Needed: a cross rail for the deck side of a research car's axle module. Front and rear modules are the same weldment, so one rail must serve both. Twenty a year.

It lies level across two upright posts of 31.75 mm square steel tube, whose centres are 110 mm either side of the module's centreline, and ties them together. From that centreline:
- at the rear of the car, a power box 320 mm long hangs on the rail's vertical outer face by M6 screws at 0 and ±100 mm, on the rail's mid-height;
- at the front, two rubber mounts under the computer stand on its top face at ±140 mm. They are 20 mm across, with M6 studs 12 mm long.

Either box weighs about 5 kg, and the power box has its centre some 40 mm off the face. Allow three times that over bumps. There is no access to the inside once it is fitted.

The load is light: 15 kg is 150 N, and at the middle of the 188 mm between the posts that gives 7 N m. Square steel tube of 31.75 x 1.5 mm has a modulus of 1,750 mm³, so the stress is 4 MPa. What decides the size is the seat: the top must take a 20 mm mount, and the tube matches the posts it is welded to.

It is sawn at 320 mm, the length of the power box. That carries the rail 10 mm past the outer edge of each mount.

With no way to hold a nut inside, the three screws and two studs go into rivet nuts, in 9 mm holes with a small countersink so that the boxes lie flat. Three are in the vertical face and two in the top. The nearest two are 40 mm apart along the tube, so their bodies do not meet inside. Each module leaves one set unused, which costs less than keeping two kinds of rail.

The model, in CadQuery:

```python
"""Inner rail. z runs along it from the module's centreline, x is up, and y points away from the posts, to the power box."""

import cadquery as cq

SIDES = (1, -1)
RIVET_HOLE, RIVET_SINK = 9, 10
POST, POST_WALL = 31.75, 1.5  # the same tube as the posts
INNER_RAIL_L = 320
POWER_BOLTS = (-100, 0, 100)
MOUNT_Y = 140


def block(length, width, height, r):
    return cq.Workplane("XY").box(length, width, height).edges("|Z").fillet(r)


def square_tube(size, wall, length):
    """Along z, centred on the origin."""
    bore = size - 2 * wall
    return block(size, size, length, wall + 0.5).cut(block(bore, bore, length, 0.5))


def rivet_holes(body, plane, origin, spots):
    """Countersunk holes through the wall that the plane lies on."""
    return (
        body.copyWorkplane(cq.Workplane(plane, origin=origin))
        .pushPoints(spots)
        .cskHole(RIVET_HOLE, RIVET_SINK, 90, depth=6)
    )


def make_inner_rail():
    rail = square_tube(POST, POST_WALL, INNER_RAIL_L)
    rail = rivet_holes(rail, "ZX", (0, POST / 2, 0), [(y, 0) for y in POWER_BOLTS])
    return rivet_holes(rail, "YZ", (POST / 2, 0, 0), [(0, s * MOUNT_Y) for s in SIDES])


result = make_inner_rail()
```
